- The fixed arm of a spot-welding gun carries welding current and must be insulated from the two side plates that hold it. One of these parts goes on each side.
- The arm's cheek is 31.75 mm from the gun's middle plane, the side plate's inner face 53 mm.
- Arm and plate overlap in a field about 112 mm wide and 138 mm high.
- Four M16 bolts cross it, in insulating sleeves where they pass through the arm. The first is 19 mm from the field's edge toward the moving arm and 32 mm below its top. From the first, the others are at (0, −50), (59, −36) and (59, −82) mm.
- The electrode force peaks at 5.4 kN, about 400 mm below the middle of the bolts, and both sides share it.
- Cooling water may drip on it, and welding spatter may land near it.
- 1,000 a year.

The gap fixes the thickness at 53 − 31.75 = 21.25 mm. It has to be held closely, since the bolts pull arm, insulators and plates into one stack.

That stack resists a moment of 5.4 × 0.4 = 2.2 kN m, or 1.1 on each side. If friction alone holds it, at 0.15 and a mean bolt radius of 40 mm, each bolt must clamp with about 45 kN. One plate that fills most of the overlap spreads this load. Its 9,400 mm² then bear 4 × 45,000/9,400 = 19 MPa.

Phenolic laminate carries that without creeping as a softer plastic would, and it stands heat and damp. The outline follows the overlap with sloping corners at top and bottom, so little juts out to collect spatter. The holes are 16.5 mm, a close fit on the bolts. The piece is milled from sheet and faced to thickness on both sides.

The model, in build123d:

```python
"""Insulator. The first bolt is at (-17, 268); x runs away from the moving arm, y runs up, and one face lies at z = 0."""

import math
from dataclasses import dataclass
from build123d import *

CUT = Mode.SUBTRACT
LEAD = 0.6


def up(z):
    return Pos(0, 0, z)


HERE = Location()


@dataclass
class Holes:
    """Like holes, drilled from the plane `at` to `depth` at full diameter."""
    at: Location
    points: list
    d: float
    depth: float
    tap: int = 0
    tap_depth: float = 0
    pitch: float = 0
    flat: bool = False
    ream: bool = False


GUN_GAP = 53
GUN_ARM_THICK = 63.5
JAW_INSULATOR = 2
GUN_ARM_INSIDE = -36
ARM_BOLTS = [(-17, 268), (-17, 218), (42, 232), (42, 186)]
INSULATOR = [(GUN_ARM_INSIDE, 290, 6), (18, 290, 12), (68, 240, 12), (68, 168, 12), (26, 168, 12), (GUN_ARM_INSIDE, 202, 6)]
INSULATOR_THICK = GUN_GAP - GUN_ARM_THICK / 2
INSULATOR_HOLES, JAW_INSULATOR_HOLES = ([Holes(up(thick), ARM_BOLTS, 16.5, thick + 0.5)] for thick in (INSULATOR_THICK, JAW_INSULATOR))


def corners(points):
    """Each corner of an outline as (start, middle, end). A third number rounds it, or chamfers it if negative."""
    out = []
    for before, here, after in zip([points[-1], *points], points, [*points[1:], points[0]]):
        p, size = Vector(*here[:2]), here[2] if len(here) > 2 else 0
        a, b = (Vector(*before[:2]) - p).normalized(), (Vector(*after[:2]) - p).normalized()
        half = math.radians(a.get_angle(b)) / 2
        back = size / math.tan(half) if size > 0 else -size
        out.append((p + a * back, p + (a + b).normalized() * (size / math.sin(half) - size) if size > 0 else None, p + b * back))
    return out


def outline(points):
    if sum(p[0] * q[1] - p[1] * q[0] for p, q in zip(points, [*points[1:], points[0]])) < 0:
        points = points[::-1]
    turns, edges = corners(points), []
    for (start, middle, end), (following, _, _) in zip(turns, [*turns[1:], turns[0]]):
        if middle is not None:
            edges.append(Edge.make_three_point_arc(start, middle, end))
        elif (end - start).length > 1e-6:
            edges.append(Edge.make_line(start, end))
        if (following - end).length > 1e-6:
            edges.append(Edge.make_line(end, following))
    return Face(Wire(edges))


def oblong(u0, u1, v0, v1, corner=0, less=0):
    return outline([(u, v, max(corner - less, 0)) for u, v in ((u0 + less, v0 + less), (u1 - less, v0 + less), (u1 - less, v1 - less), (u0 + less, v1 - less))])


def slab(sketch, low, high, at=HERE, mode=Mode.ADD, draft=0, edge=0):
    """Extrudes sketches between two heights over a work plane; `edge` rounds the far end."""
    solids = []
    for face in sketch if isinstance(sketch, list) else [sketch]:
        solid = extrude(face, high - low, dir=(0, 0, 1), taper=draft, mode=Mode.PRIVATE).solid()
        solids.append(at * up(low) * (solid.fillet(edge, solid.edges().group_by(Axis.Z)[-1]) if edge else solid))
    add(solids, mode=mode, clean=mode == Mode.ADD)


def revolved(profile):
    return revolve(Plane.XZ * outline([(p[0] / 2, *p[1:]) for p in profile]), Axis.Z, mode=Mode.PRIVATE).solid()


def turned(profile, at=HERE, mode=Mode.ADD):
    add(at * revolved(profile), mode=mode, clean=mode == Mode.ADD)


def drill(holes):
    tools = []
    for h in holes:
        mouth = [(h.tap, 0), (h.tap, -h.tap_depth), (h.d, -h.tap_depth)] if h.tap else [(h.d, 0)]
        tool = revolved([(0, 0), *mouth, (h.d, -h.depth), (0, -h.depth - (0 if h.flat else 0.3 * h.d))])
        tools += [h.at * Pos(*p) * tool for p in h.points]
    if tools:
        add(tools, mode=CUT, clean=False)


def mill(seats):
    for s in seats:
        if isinstance(s.size, tuple):
            slab(oblong(-s.size[0] / 2, s.size[0] / 2, -s.size[1] / 2, s.size[1] / 2, 10), 0, s.high, s.at, CUT)
        else:
            mouth = [(s.size, s.high - LEAD), (s.size + 2 * LEAD, s.high)] if s.pilot else [(s.size, s.high)]
            turned([(0, 0), (s.size, 0), *mouth, (0, s.high)], s.at, CUT)


sketch = outline(INSULATOR)
low = 0
high = INSULATOR_THICK
holes = INSULATOR_HOLES
seats = ()
at = HERE

with BuildPart() as part:
    slab(sketch, low, high, at)
    mill(seats)
    drill(holes)

result = part.part
```
